- Part of the rim of a V-belt guard: it wraps the tail end of the conveyor's drum pulley, where people stand to load sacks.
- Datum: tail end of the boom's chord, at its underside; y up the boom, z square to it.
- Guard face: 1.5 mm sheet with a round edge, radius 186 mm about (206, 150). This part closes that edge from 154° to 268°, counted from +y toward +z.
- Next strips of the rim: one ends at 154°, another starts at 268°.
- Depth: from the face's inner side, 438.5 mm from the boom's middle, to the guard's open edge at 375 mm.
- Pulley inside: 320.5 mm across, axis at z 139, set anywhere from y 229 to y 189.
- Must stand knocks, dust and light rain.
- Make 300 a year.

The guard needs a smooth round end where people work, with room for a pulley that moves outward as its belts stretch. A strip rolled to one radius gives both, without a corner to catch clothing.

The sheet lies inside the face's edge, so its outer radius is 186 mm and its inner one 184.5 mm. At the pulley's outermost setting its axis is 20.3 mm from the centre of the arc. The gap is then 184.5 − 160.25 − 20.3 = 4 mm. Thicker sheet would come out of that gap, so 1.5 mm is kept, the same as the face it is welded to.

DC01 is soft enough to roll evenly. The blank is a plain laser-cut strip, 63.5 mm wide and about 369 mm long, and needs no press tool at 300 a year.

The upper end stops 0.1 mm short of the next strip, as a root gap for the weld. The lower end runs to the full angle.

The part in FreeCAD (millimetres):

```python
"""Left guard nose.

The origin is the centre of the arc, on the inner side of the guard's face.
z runs to the guard's open edge, and the strip's upper end lies on +x.
"""

import math
import FreeCAD as App
import Part
from FreeCAD import Vector

GUARD_T, GUARD_DEPTH = 1.5, 65
SEAM_GAP = 0.1  # root gap of the welds between the rim's strips
LEFT_GUARD = ((206, 150), 186, (108, 154, 268), (965, 72), (965, 172))


def nose_arc(guard, k):
    """First angle and sweep of one of the rolled strips that make up a nose."""
    _, radius, angles, *_ = guard
    first = angles[k] + math.degrees(SEAM_GAP / radius) * (k > 0)
    return first, angles[k + 1] - first


guard = LEFT_GUARD
k = 1

radius = guard[1]
height = GUARD_DEPTH - GUARD_T
profile = Part.Face(Part.makePolygon([
    Vector(radius - GUARD_T, 0, 0),
    Vector(radius - GUARD_T, 0, height),
    Vector(radius, 0, height),
    Vector(radius, 0, 0),
    Vector(radius - GUARD_T, 0, 0),
]))
nose = profile.revolve(Vector(0, 0, 0), Vector(0, 0, 1), nose_arc(guard, k)[1])

result = nose
Part.show(result)
```
